The spindle carries an ER32 collet and is turned by a lathe turret. Positions are z from the turret's face, positive toward the cutter.

- Drive blade: 16 mm wide, 8 mm deep into the end at z −106; room 40 mm across.
- Rear seal and needle bearing: both run on 37 mm, z −73 to −43.
- Lock nut: M40 × 1.5, z −7 to 3.
- Bearing pair: 40 mm bore, z 3 to 28.5, against a shoulder; grip 0.002 mm.
- Front seal: 48 mm, z 31.5 to 38.5.
- Pressed flange: 50 H7 bore, z 42 to 46, against a shoulder.
- Collet: ISO 15488, gauge plane at z 42; cutter shanks to 20 mm. Its nut, M40 × 1.5 outside and 13.5 mm long, screws into the front.
- Hook wrench: 6 mm thick, fits 59 mm; rounded tooth 6 mm wide, 2.8 mm deep.
- Loads: 50 N m drive, 3000 N thrust, 1500 N sideways, 135 N m on the nut; 6000 rpm.
- Front end no further than z 62. Make 600 a year.

Seals, needles, blade and wrench all rub or press on this piece, while torsion reaches only about 6 MPa. Wear decides: 20MnCr5, turned from bar, milled, case hardened and ground.

Grinding needs true centres, so one sits in the floor of the drive slot and the other is a 60° cone at the mouth of the nose. Behind the 59 mm nose the diameters only fall, 50, 48, 40, 37 and 36 mm, and every ring slides on from the tail. The journal is 40.002 mm. A cone from 44.5 to 48 mm leads the front seal on.

The collet taper lies inside the front bearing, which keeps the nose short at z 56.5. A 22 mm bore runs on to z −10 for cutter shanks. The wrench presses with 135 / 0.0295 = 4.6 kN, so its four slots are half-round, 6.5 mm across, where a round tooth beds without a sharp root.

The model, in OpenSCAD:

```openscad
// Spindle.

$fn = 96;
EPS = 0.01;

EDGE = 0.5;
MAIN_D = 40;
MAIN_B = 12;
SPACER_L = 1.5;
SEAT_Z = 3;  // rear end of the bearing pair
SHOULDER_Z = SEAT_Z + 2 * MAIN_B + SPACER_L;
TAIL_D = 37;
UNDERCUT = 0.5;
TRACK_D = 48;
TRACK_LEAD_D = 44.5;
LOCK_THREAD = 40;
COVER_LIP = 3;
DRIVE_Z = -106;
DRIVE_D = 36;
DRIVE_CHAMFER = 3;
STEP_Z = -86;

// takes the turret's drive blade
SLOT_W = 16;
SLOT_DEPTH = 8;
SLOT_R = 0.5;

THREAD_Z = -9;
RELIEF_D = 37.8;
RELIEF_W = 2.5;
RELIEF_Z = 1.5;
UNDERCUT_D = MAIN_D - UNDERCUT;
JOURNAL_D = MAIN_D + 0.002;  // js4, paired with the bearings' bores to this grip

// grinding centres
CENTRE_ANGLE = 60;
TAIL_CENTRE_D = 5.3;
NOSE_CENTRE_D = 41;
CENTRE_DRILL = 2.5;
CENTRE_DEPTH = 6;

SLINGER_T = 4;
SLINGER_Z = 42;

// H7/s6 on a ground seat
SLINGER_BORE = 50;
SLINGER_GRIP = 0.06;

NOSE_D = 59;
NOSE_Z = 56.5;
FLUTES = 4;
FLUTE_D = 6.5;
FLUTE_START = 45;
COLLAR_Z = SLINGER_Z + SLINGER_T;
ER_MOUTH = 32;
ER_TAPER = 8;
MOUTH_Z = 42;
FLOOR_Z = MOUTH_Z - 0.8;  // cut back, so that the nut has travel left on a fully closed collet

// room for the cutter's shank
TOOL_BORE = 22;
TOOL_BORE_Z = -10;

TAPER_Z = MOUTH_Z - (ER_MOUTH - TOOL_BORE) / 2 / tan(ER_TAPER);
LEAD_IN = 1.5;      // ramps for seals and rings
RELIEF_OVER = 0.4;  // inside thread reliefs, over the thread
NUT_THREAD = 40;

seat = SLINGER_BORE + SLINGER_GRIP;

function centre_depth(d) = d / 2 / tan(CENTRE_ANGLE / 2);

// The length of a drill's point.
function drill_point(d) = d / 2 / tan(59);

// A solid of revolution about Z from [diameter, z] corners.
module turned(outline) {
    rotate_extrude()
        polygon([for (p = outline) [p[0] / 2, p[1]]]);
}

module body() {
    turned(concat(
        [
            [0, DRIVE_Z],
            [DRIVE_D - DRIVE_CHAMFER, DRIVE_Z],
            [DRIVE_D, DRIVE_Z + DRIVE_CHAMFER],
            [DRIVE_D, STEP_Z],
            [TAIL_D, STEP_Z + LEAD_IN],
            [TAIL_D, THREAD_Z],
            [LOCK_THREAD, THREAD_Z + LEAD_IN],
            // thread relief
            [LOCK_THREAD, RELIEF_Z],
            [RELIEF_D, RELIEF_Z],
            [RELIEF_D, RELIEF_Z + RELIEF_W],
            [JOURNAL_D, RELIEF_Z + RELIEF_W],
            // undercut at the shoulder
            [JOURNAL_D, SHOULDER_Z - RELIEF_W],
            [UNDERCUT_D, SHOULDER_Z - RELIEF_W],
            [UNDERCUT_D, SHOULDER_Z],
            [TRACK_LEAD_D, SHOULDER_Z],
            [TRACK_D, SHOULDER_Z + COVER_LIP],
            [TRACK_D, SLINGER_Z - LEAD_IN],
            [seat, SLINGER_Z]
        ],
        // fillet under the collar
        [for (a = [180:-7.5:90])
            [seat + 2 * EDGE * (1 + cos(a)), COLLAR_Z - EDGE + EDGE * sin(a)]],
        [
            [NOSE_D - 2 * EDGE, COLLAR_Z],
            [NOSE_D, COLLAR_Z + EDGE],
            [NOSE_D, NOSE_Z - EDGE],
            [NOSE_D - 2 * EDGE, NOSE_Z],
            [0, NOSE_Z]
        ]
    ));
}

// ER32 seat; the nut's thread is inside, where ISO 15488 has it outside
module nose_bore() {
    turned([
        [0, NOSE_Z + EPS],
        [NOSE_CENTRE_D, NOSE_Z + EPS],
        [NOSE_CENTRE_D, NOSE_Z],
        [NUT_THREAD, NOSE_Z - centre_depth(NOSE_CENTRE_D - NUT_THREAD)],
        [NUT_THREAD, FLOOR_Z + RELIEF_W],
        [NUT_THREAD + RELIEF_OVER, FLOOR_Z + RELIEF_W],
        [NUT_THREAD + RELIEF_OVER, FLOOR_Z],
        [ER_MOUTH - 2 * (MOUTH_Z - FLOOR_Z) * tan(ER_TAPER), FLOOR_Z],
        [TOOL_BORE, TAPER_Z],
        [TOOL_BORE, TOOL_BORE_Z],
        [0, TOOL_BORE_Z - drill_point(TOOL_BORE)]
    ]);
}

module flutes() {
    for (i = [0:FLUTES - 1])
        rotate([0, 0, FLUTE_START + i * 360 / FLUTES])
            translate([NOSE_D / 2, 0, COLLAR_Z - 1])
                cylinder(d = FLUTE_D, h = NOSE_Z - COLLAR_Z + 2);
}

module drive_slot() {
    translate([0, 0, DRIVE_Z])
        rotate([90, 0, 90])
            linear_extrude(height = 2 * DRIVE_D, center = true)
                offset(r = SLOT_R)
                    offset(delta = -SLOT_R)
                        square([SLOT_W, 2 * SLOT_DEPTH], center = true);
}

module tail_centre() {
    translate([0, 0, DRIVE_Z + SLOT_DEPTH])
        turned([
            [0, -EPS],
            [TAIL_CENTRE_D, -EPS],
            [TAIL_CENTRE_D, 0],
            [CENTRE_DRILL, centre_depth(TAIL_CENTRE_D - CENTRE_DRILL)],
            [CENTRE_DRILL, CENTRE_DEPTH],
            [0, CENTRE_DEPTH + drill_point(CENTRE_DRILL)]
        ]);
}

difference() {
    body();
    nose_bore();
    flutes();
    drive_slot();
    tail_centre();
}
```
